This is the frame of a mains power module, 40,000 a year: it surrounds the circuit and holds liquid fills until they set. Heights count from the heat sink and positions from the centre. A baseplate, 91.6 x 31.6 x 3 mm, closes it from below and carries a 61 x 28 mm circuit; M5 screws at x ±40 clamp through metal bushes of 9 mm, whose flanges rest at z 5.5. A cover, 92.5 x 33.5 mm at its foot, lands at z 20 with a lip 0.85 mm thick and 2.5 mm deep, set in 1.05 mm from its outside. Four control tabs, 2.8 x 0.8 mm, stand at x 37.4 and 42, y ±11.8 and push down with 50 N. The outline is 94 x 34 mm within 0.75, and it must resist flame, -40 to 125 °C in service, and 130 °C while the upper fill sets.

Glass-filled, flame-retardant PBT is injection moulded, with 1° of draft. The outside is therefore 94 x 34.2 mm at the skirt and 0.7 mm less each way at the seam. Walls grow from 1.8 mm at the top to 2.3 at the floor.

The skirt stops 0.3 mm above the sink, so only the base touches it. A rebate leaves 0.3 mm round the base and 0.5 mm over it for elastic glue, which seals against the fills. Two soles, 13 x 26 mm, stand on the base and keep that gap open.

The floor has a window of 62.6 x 29.4 mm for the circuit. Recesses at both ends give room for the screws. Sockets 6 mm deep hold the tabs' feet above the soles, so a push goes straight to the base. The top rim is rebated for the lip with 0.2 mm of play, and is only 0.85 mm thick along the sides there.

The part in CadQuery (millimetres):

```python
"""Housing."""

from math import radians, tan
import cadquery as cq

LENGTH = 94
WIDTH = 34.2
CORNER_R = 1
FIXING_PITCH = 80
DRAFT = 1
SLOPE = tan(radians(DRAFT))
PLAY = 0.1
FIT_PLAY = 0.2
INSIDE_R, INSIDE_CORNER_R = 0.4, 0.6
RECESS_W = 13  # at the seam
FLOOR_Z = 5.5
SEAM_Z = 20
SKIRT_Z = 0.3  # the base stands proud of the housing
SEAM_L, SEAM_W = (size - 2 * (SEAM_Z - SKIRT_Z) * SLOPE for size in (LENGTH, WIDTH))
LEDGE = 0.4  # the seam is a ledge at the ends; along the sides it is flush
COVER_L = SEAM_L - 2 * LEDGE
HOUSING_WALL = 1.8
LIP_INSET, LIP_H = 1.05, 2.5  # the cover's lip inside the housing's rim
WINDOW_L, WINDOW_W = 62.6, SEAM_W - 2 * (HOUSING_WALL + (SEAM_Z - FLOOR_Z) * SLOPE)  # opening in the housing's floor
BASE_PLAY, GLUE_H = 0.3, 0.5  # gaps for the glue, round the base and over it
SOLE_L, SOLE_W, SOLE_PITCH = 13, 26, 77.6  # the housing stands on the base with a sole round each bush
BUSH_D = 9
BUSH_GRIP = 0.05
BASE_L, BASE_W, BASE_T, BASE_R = 91.6, 31.6, 3, 1.5
TAB_W = 2.8
TAB_T = 0.8
TAB_X, TAB_Y, TAB_PITCH = 39.7, 11.8, 4.6
SOCKET_W, SOCKET_H, SOCKET_WALL = 10, 6, 1.1
TAB_XYS = [(TAB_X + k * TAB_PITCH / 2, side * TAB_Y) for side in (-1, 1) for k in (-1, 1)]


def level(z):
    """A horizontal workplane at height z."""
    return cq.Workplane("XY", origin=(0, 0, z))


def plan(z, length, inset=0):
    """The case's outline at height z, with a screw recess at each end; inset is counted from its outside at the seam."""
    outline = (
        cq.Sketch()
        .rect(length - 2 * inset, SEAM_W - 2 * inset)
        .push([(-LENGTH / 2, 0), (LENGTH / 2, 0)])
        .slot(LENGTH - FIXING_PITCH, RECESS_W + 2 * inset, mode="s")
        .reset()
        .vertices("<X or >X")
        .fillet(max(CORNER_R - inset, INSIDE_CORNER_R))
    )
    return level(z).placeSketch(outline)


def rounded_rect(length, width, radius):
    return cq.Sketch().rect(length, width).vertices().fillet(radius)


housing = plan(SKIRT_Z, SEAM_L, (SKIRT_Z - SEAM_Z) * SLOPE).extrude(SEAM_Z - SKIRT_Z, taper=DRAFT)

# Floors of the screw recesses
housing = housing.union(
    level(SKIRT_Z).rect(LENGTH, RECESS_W + 4 * CORNER_R).extrude(FLOOR_Z - SKIRT_Z, taper=DRAFT)
)

# Room for the circuit, and the window to the base
housing = housing.cut(plan(SEAM_Z, SEAM_L, HOUSING_WALL).extrude(FLOOR_Z - SEAM_Z, taper=DRAFT))
housing = housing.cut(
    level(FLOOR_Z)
    .placeSketch(rounded_rect(WINDOW_L, WINDOW_W, INSIDE_R))
    .extrude(BASE_T - FLOOR_Z, taper=DRAFT)
)

# Rebates for the base with its glue, and for the cover's lip
housing = housing.cut(
    level(0)
    .placeSketch(rounded_rect(BASE_L + 2 * BASE_PLAY, BASE_W + 2 * BASE_PLAY, BASE_R))
    .extrude(BASE_T + GLUE_H, taper=DRAFT)
)
housing = housing.cut(
    plan(SEAM_Z, COVER_L, LIP_INSET - FIT_PLAY).extrude(-LIP_H - FIT_PLAY, taper=DRAFT)
)

# Soles, which keep the glue's gap open all round, and holes for the bushes
housing = housing.union(
    level(BASE_T)
    .rarray(SOLE_PITCH, 1, 2, 1)
    .rect(SOLE_L, SOLE_W)
    .extrude(GLUE_H)
    .edges("|Z")
    .fillet(BASE_R)
)
housing = housing.cut(
    level(0).rarray(FIXING_PITCH, 1, 2, 1).circle((BUSH_D - BUSH_GRIP) / 2).extrude(SEAM_Z)
)

# Sockets for the tabs' feet
housing = housing.union(
    level(FLOOR_Z)
    .pushPoints(TAB_XYS)
    .rect(TAB_T + 2 * (PLAY + SOCKET_WALL), SOCKET_W)
    .extrude(SOCKET_H, taper=DRAFT)
)
housing = housing.cut(
    level(FLOOR_Z + SOCKET_H)
    .pushPoints(TAB_XYS)
    .rect(*(size + 2 * (PLAY + SOCKET_H * SLOPE) for size in (TAB_T, TAB_W)))
    .extrude(-SOCKET_H, taper=DRAFT)
)

result = housing
```
